We need the coldest piece of a two-stage cold head: it closes the lower end of the second cylinder and cools a pumping array, 5 W at 20 K. The array's joint plane, facing down, is the datum for heights.

The array's end disc is bedded there on a 52 mm indium foil and has four 4.5 mm holes at 90° on a 44 mm circle. Its spacer rings surround the station with a bore of 53 mm.

The cylinder is a steel tube, 34 mm outside and 32 mm bore, that ends 42 mm above the datum and is honed after joining. A displacer with a 31.4 mm tip comes down to 7 mm above the datum. Helium leaves it 16 mm above the tip and flows down round it; the displacer's seals stay in the steel.

Inside, 27 bar of helium; outside, high vacuum. The factor against yield is to be 1.5 or more. Yearly need: 300.

Helium should touch the metal that it cools. The seals never come down here, so the wall of the cold space can be bare copper, with no steel tube between. I turn the station from OFHC bar and braze it to the cylinder.

The bore is 32.2 mm. That leaves 0.4 mm round the displacer's tip, through which the gas sweeps the wall, and it lets the hone run out of the 32 mm tube without cutting copper. The tube sits in a socket 8 mm deep at the top.

The floor is 6 mm thick, so the displacer clears it by 1 mm. It carries 1.24 × 2.7 × 16.1² / 6² = 24 MPa, and the 2.9 mm wall about 16 MPa. If copper softened by brazing yields at 50 MPa, the factor is 2; a pressure test should confirm it.

A flange 52 mm across and 10 mm thick takes the array's four M4 threads. They pass 1 mm outside the cup, and the flange clears the spacer rings by 0.5 mm.

The model, in build123d:

```python
"""Second station. Its bare copper is the wall of the cold space, and the hone's run-out."""

from math import cos, radians, sin
from build123d import *

BRAZE = 0.1
BORE_2 = 32
TUBE_T = 1
STATION_2_D = 52
STATION_2_PCD = 44
STATION_2_FLOOR = 6
STATION_2_H = 50
COLD_BORE = BORE_2 + 0.2
COLD_L = 36
STATION_T = 10


def circle(pcd, angles):
    return [(pcd / 2 * cos(radians(a)), pcd / 2 * sin(radians(a))) for a in angles]


ARRAY_AT = circle(STATION_2_PCD, (90, 180, 270, 0))


def disc(d, z0, z1, mode=Mode.ADD):
    with Locations((0, 0, (z0 + z1) / 2)):
        Cylinder(d / 2, abs(z1 - z0), mode=mode)


def bore(d, z0, z1, at=((0, 0),)):
    with Locations(*at):
        disc(d, z0, z1, Mode.SUBTRACT)


with BuildPart() as p:
    disc(STATION_2_D, 0, STATION_T)
    disc(BORE_2 + 6, 0, STATION_2_H)
    bore(COLD_BORE, STATION_2_FLOOR, STATION_2_H)
    bore(BORE_2 + 2 * TUBE_T + BRAZE, STATION_2_FLOOR + COLD_L, STATION_2_H)
    bore(4, 0, STATION_T, ARRAY_AT)

result = p.part
```
